Four upright shafts turn in the deck plate of a car cassette player: two capstans of 2.00 mm at 455 rpm and two reel shafts of 1.95 mm, and all four should run in the same bearing for the player's life without added oil. Heights count from the plate's top: the 5.1 mm hole runs down through the plate and its drawn collar to -1.7 mm, rotating hubs begin at -2.6 mm, the cassette's underside lies at 4.0 mm, and a sliding plate 0.8 mm thick passes round the reel bearings with a slot 6.4 mm wide. A rubber roller pushes each capstan sideways with 3.1 N at 10 mm, and 800,000 bearings are needed a year.

The roller pushes well above the plate, so length matters most. The bush runs from -2.5 to 3.7 mm, 0.3 mm under the cassette. The load at its top edge is then 3.1 x 12.5 / 6.2 = 6.3 N; if it ended flush with the plate it would be 15.5 N.

Sintered bronze holds its own oil and comes from the die close to size. The body is 5.16 mm across in plate and collar, a 0.06 mm press fit, and leaves at least 0.6 mm on each side in the sliding plate's slot. A flange 6.2 mm across and 0.8 mm thick stops it against the collar when it is pressed in from below, and clears the hubs by 0.1 mm.

The bore is made 2.05 mm. Pressing in closes it onto a 2.03 mm mandrel where plate and collar grip the bush, from -1.7 to 0 mm, which leaves 0.03 mm of play there on a capstan and 0.08 mm on a reel shaft. The free top keeps its 2.05 mm, and so has 0.05 and 0.10 mm. The top edge is chamfered, but only out to 4.76 mm across, as the punch that forms it needs a flat rim. If the full body followed, it would meet the hole with a square edge that is 0.03 mm too large all round and catches on the rim. So above the plate the bush has a neck 4.96 mm across, which passes the hole with 0.07 mm to spare on each side, and a cone 0.3 mm high between neck and body leads the press fit in. The die forms both; they narrow away from the flange, so the bush still lifts out.

The part in CadQuery (millimetres):

```python
"""Bush. Oil-filled. Pressed up against its collar on a mandrel 0.03 over the capstan, onto which the fit closes its bore where plate and collar grip it. It reaches to just under the cassette."""

import cadquery as cq

T = 0.8
COLLAR = 0.9
SHAFT = 2
BUSH = 5.1
BUSH_TOP = 3.7
HUB_Z = -2.6


def turn(*profile):
    """A solid of revolution about z, from (radius, z)."""
    return cq.Workplane("XZ").polyline(profile).close().revolve(360, (0, 0), (0, 1))


bore, r, end, flange = SHAFT / 2 + 0.025, BUSH / 2 + 0.03, HUB_Z + 0.1, -T - COLLAR
neck = r - 0.1  # passes the hole freely; the cone under it leads the press fit in

result = turn((bore, end), (r + 0.5, end), (r + 0.5, flange), (r, flange), (r, 0), (neck, 0.3), (neck, BUSH_TOP - 0.2), (r - 0.2, BUSH_TOP - 0.2), (r - 0.4, BUSH_TOP), (bore, BUSH_TOP))
```
